- Job: tie the two side rails of a wheeled patient-lifting base together at its rear, and carry the lifting mast between them.
- Rails: 50 mm square tubes, parallel, inner faces 685 mm apart, tops level.
- Deck: a 10 mm plate that carries the mast lies against one long side over the full 685 mm. Its top is flush with the rails' tops.
- Load: at worst about 7 kN down, spread over the middle 250 mm, or 5 kN up.
- Room: nothing may stand above the rails' tops. The floor is 125 mm below their undersides.
- Indoors, wiped with disinfectant.
- 200 a year, two in each base.

The tube has to reach from rail to rail, match their height and take 7 kN in the middle. I take 50 x 50 x 2 square tube in S235, sawn square to 685 mm. Its flat side gives the deck plate a straight edge to be welded to, and its top comes level with the rails.

With ends free to turn, 7 kN over 250 mm gives 7,000 x (685/4 - 250/8) = 980 N m. The section modulus at the vent is about 5.1 cm³, so the stress is about 190 MPa, under the steel's 235. The welded ends and the deck lower it further.

Both ends are closed by welding against the rails. A 6 mm hole in the middle of the underside lets the hot air out. The tube is powder coated with the finished base.

CAD program (CadQuery, mm):

```python
"""Cross tube."""

import cadquery as cq

BASE_W = 785
TUBE, TUBE_WALL, TUBE_R = 50, 2, 5
CROSS_L = BASE_W - 2 * TUBE
VENT_D = 6


def square_tube(size, wall, radius, length):
    inner = size - 2 * wall
    outside = cq.Workplane("YZ").rect(size, size).extrude(length).edges("|X").fillet(radius)
    inside = cq.Workplane("YZ").rect(inner, inner).extrude(length).edges("|X").fillet(radius - wall)
    return outside.cut(inside)


vent = (
    cq.Workplane("XY", origin=(CROSS_L / 2, 0, -TUBE / 2))
    .circle(VENT_D / 2)
    .extrude(2 * TUBE_WALL)
)
cross = square_tube(TUBE, TUBE_WALL, TUBE_R, CROSS_L).cut(vent)  # vent for welding

result = cross
```
